- Part of a coater cabinet's back wall, with the main switch and all supply connections.
- Places are (x from the cabinet's middle, height over the floor), in mm.
- Frame: M5 threads at x -40, 175 and 390, heights 105 and 715. The opening is 125 to 695 high and ends at a post at x 410. A cover ends at x -72, with no post there.
- Main switch (-20, 610): neck 22, key 3.1 wide reaching 13.5 below its axis. Its handle must be over 600 high.
- Mains gland M20 (-20, 490).
- Inside, on M5 screws: water manifolds at x 190 and 340, heights 600 and 540; valve block at x 195 and 335, height 440; air regulator at x 298 and 322, height 300.
- Hose fittings, 17 across flats, enter the manifolds from outside at x 169.
- Height 190: drain M22 (160), air M14 (235), gas M14 (370).
- Hands push hoses in with about 100 N.
- Indoors; yearly need 30.

Everything that is plugged in by hand pushes on this sheet, and its left edge has no post behind it. So stiffness sets the thickness. Between the screw rows, 610 apart, a sheet 490 wide and 3 thick gives 100 N x 610³ / (48 x 210,000 MPa x 1,100 mm⁴) = 2 mm. At 1.5 thick it would give eight times as much, 16 mm.

It is S235, 490 x 630, laser-cut and left flat. One cutting program places every connection, so no hole is drilled at assembly. The left edge leaves 2 to the next cover; the right edge laps 10 over the post.

Fourteen 5.5 holes take the M5 screws. The manifolds' hose fittings measure 19.6 over their corners and pass through holes of 22.5, so they can be changed from outside with the panel in place. The switch's 22.5 hole has a keyway 3.2 wide below it, which keeps the switch from turning with its handle. Glands and unions have 0.5 of play.

The model, in OpenSCAD:

```openscad
// Service panel, seen from inside the cabinet.
// x = 0 is the cabinet's middle, y = 0 lies 410 over the floor, and the outer face is on z = 0.

$fn = 96;

eps = 0.01;
SIDES = [-1, 1];
CLEAR_5 = 5.5;
FRAME_Z0 = 85;
FRAME_Z1 = 735;
TUBE = 40;
RAIL_ZS = [FRAME_Z0 + TUBE / 2, FRAME_Z1 - TUBE / 2];
FRAME_MID = (FRAME_Z0 + FRAME_Z1) / 2;
COVER_H = 630;
SERVICE_X = [-70, 420];
SERVICE_SCREW_XS = [-40, 175, 390];
SERVICE_T = 3;
WATER_X = 265;
WATER_ZS = [600, 540];
WATER_HOLES = 150;
WATER_INLET_X = -96;
ISLAND_AT = [265, 440];
ISLAND_HOLES = 140;
REGULATOR_AT = [310, 300];
ISOLATOR_AT = [-20, 610];
INLET_AT = [-20, 490];
AIR_INLET = [235, 190];
GAS_INLET = [370, 190];
DRAIN_OUTLET = [160, 190];

SERVICE_SCREWS = concat(
    [for (z = WATER_ZS, s = SIDES) [WATER_X + s * WATER_HOLES / 2, z]],
    [for (s = SIDES) [ISLAND_AT[0] + s * ISLAND_HOLES / 2, ISLAND_AT[1]]],
    [for (s = SIDES) [REGULATOR_AT[0] + s * 12, REGULATOR_AT[1]]]
);

x0 = SERVICE_X[0];
x1 = SERVICE_X[1];
fixings = concat([for (x = SERVICE_SCREW_XS, z = RAIL_ZS) [x, z]], SERVICE_SCREWS);

module holes(d, z0, z1, points = [[0, 0]]) {
    for (p = points)
        translate([p[0], p[1], z0 - eps])
            cylinder(d = d, h = z1 - z0 + 2 * eps);
}

module slab(w, h, r, z0, z1) {
    translate([0, 0, z0])
        linear_extrude(z1 - z0)
            offset(r = r) offset(delta = -r)
                square([w, h], center = true);
}

difference() {
    translate([(x0 + x1) / 2, 0, 0])
        slab(x1 - x0, COVER_H, 4, 0, SERVICE_T);

    translate([0, -FRAME_MID, 0]) {
        holes(CLEAR_5, 0, SERVICE_T, fixings);
        holes(22.5, 0, SERVICE_T, concat(
            [ISOLATOR_AT, DRAIN_OUTLET],
            [for (z = WATER_ZS) [WATER_X + WATER_INLET_X, z]]
        ));
        holes(20.5, 0, SERVICE_T, [INLET_AT]);
        holes(14.5, 0, SERVICE_T, [AIR_INLET, GAS_INLET]);

        // the switch's key
        translate([ISOLATOR_AT[0], ISOLATOR_AT[1] - 11, SERVICE_T / 2])
            cube([3.2, 6, SERVICE_T + 2 * eps], center = true);
    }
}
```
